Design the rotating core of an optical encoder that a repair desk can pull off a motor shaft and replace. Datum: the hub's front end and the shaft axis, z rearward, in mm.

- Shaft end: 1:10 taper, 10.8 across at z 0, ending at z 12, with an M4 thread in its end
- An M4 screw with a 7 mm head draws the hub on; it must also be possible to force it off with an M6 screw
- Two bearings, bore 15, from z 2.5 to 13, bonded on; inner rings 17.9 across, the rear one needing a stop behind it; the taper may swell the hub by 0.01
- Glass disc: bore 12, 1 thick, front face at z 17.8, glued, running true
- Fixed circuit board: from z 21, with a 9 mm hole
- Up to 3000 rpm; 20,000 a year

The hub has to run true on taper, bearings and disc together. Free-cutting brass C360 turns cleanly: taper and journal are cut in one chucking, and the disc's seat is then cut from a collet on that journal.

The socket matches the shaft's taper and is 13.5 mm deep. The shaft ends at 12, so the taper seats before anything bottoms.

The journal is 14.98 mm, so the bearings slide on. Bonding fills the play, and once cured it would pass the taper's swelling on to the inner rings and pinch the bearings. They must therefore be bonded with the hub drawn onto a taper arbor as tightly as on the motor: the 0.01 mm of swelling is then there before the bond sets, and leaves 0.01 mm of play for it to fill. A 17.5 mm shoulder at z 13 stops the rear inner ring and stays within its 17.9 mm.

A flange of 22 mm gives the disc a glued seat at z 17.8, and a spigot of 11.96 mm centres it. The hub ends at z 20.5, just short of the board. The end hole is sized for M6: the M4 screw passes through it to the shaft, and an M6 screw in its place pushes on the shaft's end and jacks the hub off.

The model, in build123d:

```python
"""Encoder hub."""

from build123d import *

HOUSING_L = 112
SHIELD_T = 10
COVER_PILOT_H = 4
TAPER_Z = 124.3
TAPER_D = 11
TAPER = 0.1
ENCODER_BEARING = (15, 24, 5, 17.9, 0.3)
MOUNT_Z = HOUSING_L + SHIELD_T + COVER_PILOT_H
MOUNT_T = 0.3
ENCODER_Z = MOUNT_Z + MOUNT_T
ENCODER_SHOULDER = (22, 2.5)
SPACER_T = 0.5
HUB_SHOULDER, HUB_FLANGE, HUB_SPIGOT, HUB_L, HUB_SOCKET_L = (17.5, 16), (22, 17.8), 11.96, 20.5, 13.5
BOND_PLAY, JACK_THREAD = 0.02, 6  # an M6 screw in place of the hub screw jacks the encoder off its taper


def half_section(points):
    """A closed outline of (radius, z) points, to be revolved about z."""
    with BuildSketch(Plane.XZ) as sketch:
        Polygon(*points, align=None)
    return sketch.sketch


BEARINGS_END = ENCODER_SHOULDER[1] + 2 * ENCODER_BEARING[2] + SPACER_T
HUB_JOURNAL_R = (ENCODER_BEARING[0] - BOND_PLAY) / 2  # no press: the taper swells the hub by 0.01, which would pinch the bearings
HUB_MOUTH_R = (TAPER_D - TAPER * (ENCODER_Z - TAPER_Z)) / 2
HUB_FRONT = [(HUB_JOURNAL_R - 0.3, 0), (HUB_JOURNAL_R, 0.8), (HUB_JOURNAL_R, BEARINGS_END), (HUB_SHOULDER[0] / 2, BEARINGS_END), (HUB_SHOULDER[0] / 2, HUB_SHOULDER[1]),
             (HUB_FLANGE[0] / 2, HUB_SHOULDER[1]), (HUB_FLANGE[0] / 2, HUB_FLANGE[1])]
HUB_REAR = [(HUB_SPIGOT / 2 - 0.3, HUB_L), (HUB_SPIGOT / 2, HUB_L - 0.3), (HUB_SPIGOT / 2, HUB_FLANGE[1])]
HUB_SOCKET = [(HUB_MOUTH_R + 0.3, 0), (HUB_MOUTH_R - 0.3 * TAPER / 2, 0.3), (HUB_MOUTH_R - HUB_SOCKET_L * TAPER / 2, HUB_SOCKET_L), (JACK_THREAD / 2, HUB_SOCKET_L)]

with BuildPart() as hub:
    revolve(half_section([*HUB_FRONT, *HUB_REAR[::-1], (JACK_THREAD / 2, HUB_L), *HUB_SOCKET[::-1]]), Axis.Z)

result = hub.part
```
